- Needed: the right-hand top rail of a welded frame. It carries one edge of a table plate and, on its outer face, a hanging control box.
- Length 877 mm over its outer corners. Both ends meet 50 mm square rails in flush 45 degree corners.
- Posts support it at both ends, leaving 777 mm free.
- Table screws, M5, enter the top face 20 mm in from the outer face, at 40, 239.25, 438.5, 637.75 and 837 mm from the front end.
- Two M5 screws for the control box enter the outer face 34 mm below the top, at 493 and 773 mm.
- Worst load: 1,500 N down at mid-span. The control box weighs about 2 kg.
- The inside can't be reached once the frame is welded.
- 100 a year.

With both ends in flush corners, a 50 mm square tube mitred at each end is the direct answer. It is sawn from S235 with a 2.5 mm wall.

At mid-span the load gives 1,500 x 777 / 4 = 291 N m. A table screw's hole sits in the top wall just there. With the hole taken off, the section modulus is about 6,200 mm³ and the stress 47 MPa.

A 2.5 mm wall holds only three turns of an M5 thread, and no nut can be held inside. The seven holes are therefore 7.1 mm, for blind rivet nuts, with a 0.5 mm lead-in that takes a small countersunk head flush. They are drilled after welding, through a template, so that weld shrinkage doesn't shift them against the table.

CAD program (FreeCAD, mm):

```python
"""Pendant rail. The origin is at mid-length on the tube's axis: the front end is at -x, the outer face at -y (FRONT here) and the top at +z."""

import FreeCAD as App
import Part
from FreeCAD import Vector

UP = Vector(0, 0, 1)
FRONT = Vector(0, -1, 0)
BOTH = (-1, 1)


def row(first, last, count):
    return [first + (last - first) * k / (count - 1) for k in range(count)]


RIVET_NUTS = {4: (6.1, 8.5), 5: (7.1, 10), 6: (9.1, 12)}  # hole, length as set
LEAD_IN = 0.5
TUBE = 50
TUBE_WALL = 2.5
TUBE_R = 4
HALF = TUBE / 2
DEPTH = 1285
LEDGE_DEPTH = 408
FRAME_TOP = 962
TABLE_DEPTH = DEPTH - LEDGE_DEPTH
TABLE_Y = LEDGE_DEPTH + TABLE_DEPTH / 2
TABLE_INSET = 20
TABLE_END = 40
TABLE_ROW_Y = row(TABLE_END - TABLE_DEPTH / 2, TABLE_DEPTH / 2 - TABLE_END, 5)
PENDANT_AT = (852, 1041, 790)
HANGER_AT = [(s * 140, 138) for s in BOTH]


def rounded_bar(length, w, h, r):
    """A bar along x, centred on the origin, with its long edges rounded."""
    bar = Part.makeBox(length, w, h, Vector(-length / 2, -w / 2, -h / 2))
    return bar.makeFillet(r, [e for e in bar.Edges if e.BoundBox.XLength > length / 2])


def seat(place, way, d, depth):
    """A bored seat with its lead-in."""
    bore = Part.makeCylinder(d / 2, depth - LEAD_IN, place - way * depth, way)
    lead_in = Part.makeCone(d / 2, d / 2 + LEAD_IN, LEAD_IN, place - way * LEAD_IN, way)
    return bore.fuse(lead_in)


def nut_holes(shape, places, way, d):
    for place in places:
        shape = shape.cut(seat(place, way, RIVET_NUTS[d][0], TUBE_WALL))
    return shape


def tube(length, w=TUBE, h=TUBE, wall=TUBE_WALL, mitred=()):
    """Hollow section along x; the ends that are mitred have their long side at -y."""
    shape = rounded_bar(length, w, h, TUBE_R)
    shape = shape.cut(rounded_bar(length, w - 2 * wall, h - 2 * wall, TUBE_R - wall))
    for s in mitred:
        corners = [
            Vector(s * (length / 2 + 1), -w / 2 - 1, -h),
            Vector(s * (length / 2 + 1), w / 2 + 1, -h),
            Vector(s * (length / 2 - w - 1), w / 2 + 1, -h),
        ]
        wedge = Part.Face(Part.makePolygon(corners + corners[:1])).extrude(Vector(0, 0, 2 * h))
        shape = shape.cut(wedge)
    return shape


def make_table_side_rail():
    rail = tube(TABLE_DEPTH, mitred=BOTH)
    return nut_holes(rail, [Vector(x, TABLE_INSET - HALF, HALF) for x in TABLE_ROW_Y], UP, 5)


rail = make_table_side_rail()
hangers = [Vector(PENDANT_AT[1] + x - TABLE_Y, -HALF, PENDANT_AT[2] + z - FRAME_TOP + HALF) for x, z in HANGER_AT]
rail = nut_holes(rail, hangers, FRONT, 5)

result = rail.removeSplitter()
Part.show(result)
```
